Eleven of these set the tone and volume on an amplifier, so we need 33,000 a year. Each pushes onto a split 6 mm shaft with 18 splines. Measured from the panel's face, the shaft ends 13 mm up and its splines cover the top 7 mm. Around it sit a nut, 2 mm high and 11.6 mm across its corners, and a threaded bush that ends 3 mm up. The shaft turns 300 degrees past ticks engraved between radius 9.5 and 12.5 mm. The nearest neighbouring shaft is 30.5 mm away. The player reads the setting from above at arm's length, on a dim stage. Nothing may rise more than 19 mm above the panel.

At 33,000 a year this is an injection moulding, in white ABS that shows up against a dark panel.

The body is 16.5 mm across, which leaves 14 mm between neighbours for fingers. A pointer runs across it and reaches 12 mm from the axis, onto the ticks, with a groove along its top as index line. Turning pointers pass each other with over 5 mm to spare. The knob is 14.5 mm high and rides 1 mm off the panel, so it tops out at 15.5.

The underside is cored, with a hub in the middle. The hub starts 3 mm up inside, clear of nut and bush. Its splined bore takes the last 6 mm of the shaft and is 0.08 mm tighter than the shaft at its deep end; the split shaft gives a little. Draft leaves the bore 0.06 mm slack at its mouth, so it grips only about the last 3.5 mm. Below the grip the bore opens into a lead-in.

The skirt is about 1.75 mm thick and tapered for release. The pointer's tail stays solid, up to 5 mm, and may show a sink mark; first mouldings will tell.

The model, in FreeCAD:

```python
"""Knob. z = 0 is its underside, 1 mm above the panel's face; the pointer's nose lies along +y.

SHAFT_L is measured from the underside of the panel, whose thickness is SHEET.
"""

import math

import FreeCAD as App
import Part
from FreeCAD import Vector

SHEET = 2
KNOB_D, KNOB_H, KNOB_NOSE, KNOB_TAIL, KNOB_LIFT, KNOB_GRIP = 16.5, 14.5, 12, 11.5, 1, 6
SHAFT_D = 6
SHAFT_L = 15
SPLINES = 18
SPLINE_H = 0.3


def polygon(points):
    """A closed wire through the points."""
    return Part.makePolygon([*points, points[0]])


def turned(*profile):
    """A solid of revolution about z from (radius, z) corners."""
    face = Part.Face(polygon([Vector(r, 0, z) for r, z in profile]))
    return face.revolve(Vector(0, 0, 0), Vector(0, 0, 1), 360)


def splines(radius):
    points = []
    for k in range(2 * SPLINES):
        r, a = radius - k % 2 * SPLINE_H, math.radians(k * 180 / SPLINES)
        points.append(Vector(r * math.cos(a), r * math.sin(a), 0))
    return points


def pointer(tail, nose, tail_w, nose_w):
    """The pointer's outline, with rounded corners."""
    corners = [(-tail_w / 2, -tail), (tail_w / 2, -tail), (nose_w / 2, nose), (-nose_w / 2, nose)]
    outline = Part.Face(polygon([Vector(x, y, 0) for x, y in corners]))
    # in and out again by 1 mm rounds the corners to that radius
    return outline.makeOffset2D(-1).makeOffset2D(1).Wires[0]


seat = SHAFT_L - SHEET - KNOB_LIFT

rim = Vector(KNOB_D / 2, 0, 0)
shoulder = Vector(KNOB_D / 2 - 0.2, 0, 5)
top = Vector(3.5, 0, KNOB_H - 1.2)

# the arc leaves the shoulder tangent to the skirt
tangent = (shoulder - rim).normalize()
chord = top - shoulder
along = Vector(chord).normalize()
middle = shoulder + (tangent + along) * (chord.Length / (2 * (1 + tangent.dot(along))))

skirt = Part.makePolygon([top, Vector(0, 0, KNOB_H - 1.2), Vector(0, 0, 0), rim, shoulder])
profile = Part.Wire([skirt, Part.Arc(shoulder, middle, top).toShape()])
knob = Part.Face(profile).revolve(Vector(0, 0, 0), Vector(0, 0, 1), 360)

# the pointer
knob = knob.fuse(
    Part.makeLoft(
        [
            pointer(KNOB_TAIL, KNOB_NOSE, 9, 4),
            pointer(KNOB_TAIL - 4, KNOB_NOSE - 4, 5, 3).translated(Vector(0, 0, KNOB_H)),
        ],
        True,
    )
)

# the index line
index = [(0, KNOB_H - 0.6), (0.6, KNOB_H), (-0.6, KNOB_H)]
knob = knob.cut(
    Part.Face(polygon([Vector(x, KNOB_NOSE, z) for x, z in index])).extrude(Vector(0, 4 - KNOB_NOSE, 0))
)

# cored round the hub
knob = knob.cut(turned((0, 0), (6.5, 0), (6.3, 5), (5.4, 8.5), (4.4, 8.5), (4.2, 3), (0, 3)))
knob = knob.cut(
    turned((0, 0), (SHAFT_D / 2 + 0.3, 0), (SHAFT_D / 2 + 0.1, seat - KNOB_GRIP), (0, seat - KNOB_GRIP))
)

# grips the 6 mm shaft by its 18 splines, with 0.55 degrees of draft on the flanks
grip = splines(SHAFT_D / 2 - 0.04)
flank = grip[0].cross(grip[1]).Length / (grip[1] - grip[0]).Length  # from the axis to each flank
widening = 1 + KNOB_GRIP * math.tan(math.radians(0.55)) / flank
knob = knob.cut(
    Part.makeLoft(
        [
            polygon([p + Vector(0, 0, seat) for p in grip]),
            polygon([p * widening + Vector(0, 0, seat - KNOB_GRIP) for p in grip]),
        ],
        True,
    )
)

result = knob.removeSplitter()
Part.show(result)
```
